Two suction cups, 20 mm across and 14 mm high, have to hang from the lower end of a 24 mm round stem so that either one can lift a turned part by the floor of its recess; the part is 48 mm across, and its recess 40 mm across and 10 mm deep. The stem has an M8 thread on its axis, whose screw comes from below with a head 13 mm across and 8 mm high, and two 3 mm pins that stand out 4 mm at 8 mm either side. Each cup has an M5 stud 3.5 mm long and needs an air fitting with an M5 stud 4 mm long above it; a cup pulls 11 N. Parked tools hang 120 mm apart in a row, with a post 18 mm beside the row's centreline, and 300 are needed a year.

The lifted part sets the cup spacing. It reaches 24 mm from its cup's centre and the M8 head 6.5 mm from the stem's axis, so a cup must sit more than 30.5 mm out. I put the cups at 42 mm, which leaves 11.5 mm. The plate is then 110 mm long, 10 mm short of the next parked tool, and 26 mm wide, which clears the post by 5 mm.

Each M5 thread goes right through. The cup screws in from below and its fitting from above, 3.5 + 4 = 7.5 mm in a plate 8 mm thick, so the air needs no other drilling.

At the 9 mm centre hole the stress is 11 × 42 / (17 × 8² / 6) = 2.5 MPa. Two blind 3.1 mm holes take the stem's pins. The plate is milled from 6061 flat bar and anodised.

CAD program (CadQuery, mm):

```python
"""Suction plate."""

import cadquery as cq

CLEARANCE = {3: 3.4, 4: 4.5, 5: 5.5, 6: 6.6, 8: 9, 10: 11}
BOTH = (-1, 1)

TOOL_DOWEL, TOOL_DOWEL_X = (3, 8), 8  # two of them clock each joint of a tool

SUCTION_PLATE = (110, 26, 4)
SUCTION_PLATE_T = 8
CUP_X = 42


def make_suction_plate():
    length, width, radius = SUCTION_PLATE
    return (
        cq.Workplane("XY")
        .box(length, width, SUCTION_PLATE_T, centered=(True, True, False))
        .edges("|Z")
        .fillet(radius)
        .faces(">Z")
        .workplane(origin=(0, 0, SUCTION_PLATE_T))
        .hole(CLEARANCE[8])
        .pushPoints([(s * CUP_X, 0) for s in BOTH])
        .hole(5)
        .pushPoints([(s * TOOL_DOWEL_X, 0) for s in BOTH])
        .hole(TOOL_DOWEL[0] + 0.1, TOOL_DOWEL[1] / 2 + 0.5)
    )


result = make_suction_plate()
```
